- Closes the battery bay in the underside of a toy car and carries the cell.
- Datum, mm: bay centre on the door's inner plane; x forward, y left, z up. The car's underside is at z -1.9.
- Recess: x -35.7 to 38.7, y ±16.4, with an extension to x 49.7, y ±4.7. Above the extension is a pocket, x 37.7 to 49.3, y ±4.3, up to z 6.4.
- Two slots at the rear, y ±12, 4.2 wide, end at x -37. Behind them the floor's top is at z -0.1.
- An M2.5 threaded insert faces down at (42, 0), z 6.4.
- The cell, 18.6 x 68, rests on z 0 at y -4.7. Its connector pair fills x -6 to 10, y 8.8 to 14, z 0 to 10.2, and must not wander or part. The bay backs it on the left with its wall at y 14.7, at the rear with a rib at x -6.5 that comes down to z 8.8, and above with a rib at z 10.5.
- Toy rules: opens only with a tool, and the fastener stays with the door.
- 100,000 a year.

One screw is enough if the other end hooks in. The recess is longer than the door needs, so the door drops in and slides 3 mm to the rear.

- Two tongues, 3.6 mm wide, then reach 2.3 mm over the floor behind the slots. Their tips are bevelled to find the gap.
- The plate is 1.8 mm ABS and lies 0.1 mm inside the car's underside.
- The screw is an M2.5 with a neck of 1.8 mm. Its thread is wound once through a 2.1 mm hole in a 1.4 mm lip and cannot fall back out. A 3 mm bore above the lip takes the thread when it is undone.
- The head sits in a cup 2.3 mm deep, below the surface.
- A fence 3 mm high holds the connectors sideways, and a low stop behind the plug keeps the pair together.
- Five shallow grooves give a thumb grip for sliding.

CAD program (build123d, mm):

```python
"""Battery door. Two tongues hook over the floor at the rear; it slides forward once its screw is out.
Here z counts from the ground, 23.4 below the brief's datum; x and y are the same."""

import math
from build123d import *

WALL, DRAFT = 1.8, 1
FLOOR_Z = 21.5
BAY_X = 34.9
DOOR_Z = FLOOR_Z + WALL + 0.1
DOOR_Y = 16.2
DOOR_SCREW_X = 42
TONGUE_Y = 12
TONGUE_W = 3.6
LATCH_D = 2.5
LATCH_L = 10
LATCH_THREAD = 4
LATCH_HEAD = (5, 2.1)
LATCH_Z, LATCH_LIP, LATCH_HOLE = DOOR_Z + 0.5, 1.4, 2.1  # its head lies flush in a cup; wound once through the lip, it stays in the door
EAR_Z, EAR_D = LATCH_Z + LATCH_L - LATCH_THREAD - 0.1, 8.2  # the undone thread drops into the door's ear
PLUG_AT, PLUG_SIZE, PLUG_BACK = (4, 11.4), (10, 5.2, 10.2), 6  # an XT30 pair on edge


def tan(degrees):
    return math.tan(math.radians(degrees))


def both(half):
    """An outline that is symmetric about y = 0, from its left half."""
    return [*half, *[(x, -y) for x, y in reversed(half) if y]]


def outline(points, r=0, plane=Plane.XY):
    """A polygon as a face, with corners of radius r."""
    face = Face(Wire.make_polygon([(*p, 0) for p in points]))
    return plane * (face.fillet_2d(r, face.vertices()) if r else face)


def rect(x0, x1, y0, y1, r=0):
    return outline([(x0, y0), (x1, y0), (x1, y1), (x0, y1)], r)


def prism(face, z0, z1, draft=DRAFT):
    """The face at z0, drawn up or down to z1 and narrowing on its way."""
    face, h = face if face.normal_at().Z > 0 else -face, abs(z1 - z0)
    solid = Solid.extrude_taper(face, Vector(0, 0, h), draft) if draft else Solid.extrude(face, (0, 0, h))
    return (solid if (z1 > z0) == (solid.center().Z > 0) else solid.mirror(Plane.XY)).moved(Pos(0, 0, z0))


def post(x, y, z0, z1, d, draft=0.6):
    """A round boss or core pin, d across at z0 and narrowing toward z1."""
    h, at = abs(z1 - z0), Plane((x, y, z0), x_dir=(1, 0, 0), z_dir=(0, 0, z1 - z0))
    return Solid.make_cone(d / 2, d / 2 - h * tan(draft), h, at) if draft else Solid.make_cylinder(d / 2, h, at)


def boss(x, y, tip, root, d):
    """A boss that is d across at its free end and thickens toward its root."""
    return post(x, y, tip, root, d, -0.6)


def across(face, y0, y1):
    """A side view (x, z), drawn from y0 to y1."""
    return Solid.extrude(Plane.XZ.offset(-y0) * face, (0, y1 - y0, 0))


def cut(*shapes):
    add(list(shapes), mode=Mode.SUBTRACT)


def pair(shape):
    """A feature on the left and its mirror image on the right."""
    return [shape, shape.mirror(Plane.XZ)]


def door_outline(play=0, slide=0):
    x, y, ear = BAY_X + 0.6 + play, DOOR_Y + play, 4.5 + play
    return outline(both([(DOOR_SCREW_X + ear + slide, ear), (x + slide, ear), (x + slide, y), (-x, y)]), 1)


top = DOOR_Z
with BuildPart() as door:
    add(prism(door_outline(), top, top - WALL, 0))
    hook = outline([(2 - BAY_X, top - 1), (1.9 - BAY_X, top + 1.6), (-BAY_X - 4.4, top + 1.6), (-BAY_X - 4.4, top + 0.7),
                    (-BAY_X - 3.5, top + 0.1), (-BAY_X - 0.6, top + 0.1), (-BAY_X - 0.6, top - 1)])
    add(pair(across(hook, TONGUE_Y - TONGUE_W / 2, TONGUE_Y + TONGUE_W / 2)))
    fence = PLUG_AT[1] - PLUG_SIZE[1] / 2 - 0.2
    stop = PLUG_AT[0] + PLUG_BACK + 0.3  # the fence and the stop keep the battery's plug in its place
    add([prism(rect(PLUG_AT[0] - PLUG_SIZE[0], stop - 2, fence - 1.2, fence), top, top + 3),
         prism(rect(stop, stop + 1.2, PLUG_AT[1] - 2, PLUG_AT[1] + 2), top, top + 1.5)])
    with Locations((22, 0, top - WALL)), GridLocations(2.6, 0, 5, 1):
        Box(1.2, 14, 0.8, mode=Mode.SUBTRACT)
    lip, room = LATCH_Z + LATCH_LIP, LATCH_D + 0.5
    add([post(DOOR_SCREW_X, 0, top, lip + 0.2, EAR_D, 2), boss(DOOR_SCREW_X, 0, EAR_Z, lip, room + 2 * WALL - 0.6)])
    cut(boss(DOOR_SCREW_X, 0, LATCH_Z, top - WALL - 1, LATCH_HEAD[0] + 0.4), boss(DOOR_SCREW_X, 0, lip, EAR_Z + 1, room))
    with Locations((DOOR_SCREW_X, 0, EAR_Z)):
        Hole(LATCH_HOLE / 2)

result = door.part
```
